We need 600 a year of the member that carries a rotor pod out from a folding joint. Measure along its axis from the joint's face.

At the inner end it enters a split sleeve of 40.2 mm bore, whose seat begins at 13 mm and whose mouth is at 68 mm. At the outer end it enters a split clamp of the same bore, from 471 to 559 mm. Fitted 5 mm bolts cross both horizontally, at 30 and 499 mm. Leads rise through the clamp from 530 mm outward, and the part must stay clear of them.

The rotor's axis is at 513 mm. It pulls up with 215 N at most and twists about that axis with 7.6 N m. On two arms a 0.4 kg radiator also hangs from clamps at 193 and 418 mm. Leads run inside in waves and need a 30 mm bore. Mass counts heavily, and the shop can't make fibre laminate. Expect knocks from loading.

Both bores call for 40 mm outside, so only length, wall and alloy are left to choose.

The worst bending in the free length is at the sleeve's mouth: 215 N × 0.445 m = 96 N m. A 1.2 mm wall has a section modulus of 1,380 mm³, which gives 70 MPa. At full thrust the tube's own bending lifts the rotor about 3 mm. The tube weighs roughly 210 g and leaves a 37.6 mm bore for the leads. I choose 7075-T6 because so thin a wall needs a strong alloy against dents.

It runs from 13 to 527 mm, so it is sawn to 514 mm. That fills the inner seat, gives 56 mm of grip in the clamp and stops 3 mm short of the rising leads.

The two cross holes are drilled and reamed to 5.03 mm in one jig, so they share one direction and the rotor stands upright. They lie at mid-height, where vertical bending hardly stresses the wall. The tube is anodised black.

The part in CadQuery (millimetres):

```python
"""Arm tube. x runs outward from the aircraft's centre, so the joint's face is at x = 487; z is up."""

import cadquery as cq

ROTOR_R = 1000
FOLD_R = 487
TUBE_D, TUBE_WALL = 40, 1.2
FOLD_SEAT = 13
CROSS_BOLT_X = -30
CROSS_BOLT_D = 5
CROSS_BOLT_HOLE = CROSS_BOLT_D + 0.03  # fitted bolts clock root, fold, tube and pod to 0.15 degrees each
TUBE_END = 14
POD_BOLT_X = -14

TUBE_START, TUBE_STOP = FOLD_R + FOLD_SEAT, ROTOR_R + TUBE_END
TUBE_HOLES = [(x, 0) for x in (FOLD_R - CROSS_BOLT_X, ROTOR_R + POD_BOLT_X)]

holes = (
    cq.Workplane("XZ")
    .pushPoints(TUBE_HOLES)
    .circle(CROSS_BOLT_HOLE / 2)
    .extrude(TUBE_D, both=True)
)

tube = (
    cq.Workplane("YZ")
    .workplane(offset=TUBE_START)
    .circle(TUBE_D / 2)
    .circle(TUBE_D / 2 - TUBE_WALL)
    .extrude(TUBE_STOP - TUBE_START)
    .cut(holes)
)

result = tube
```
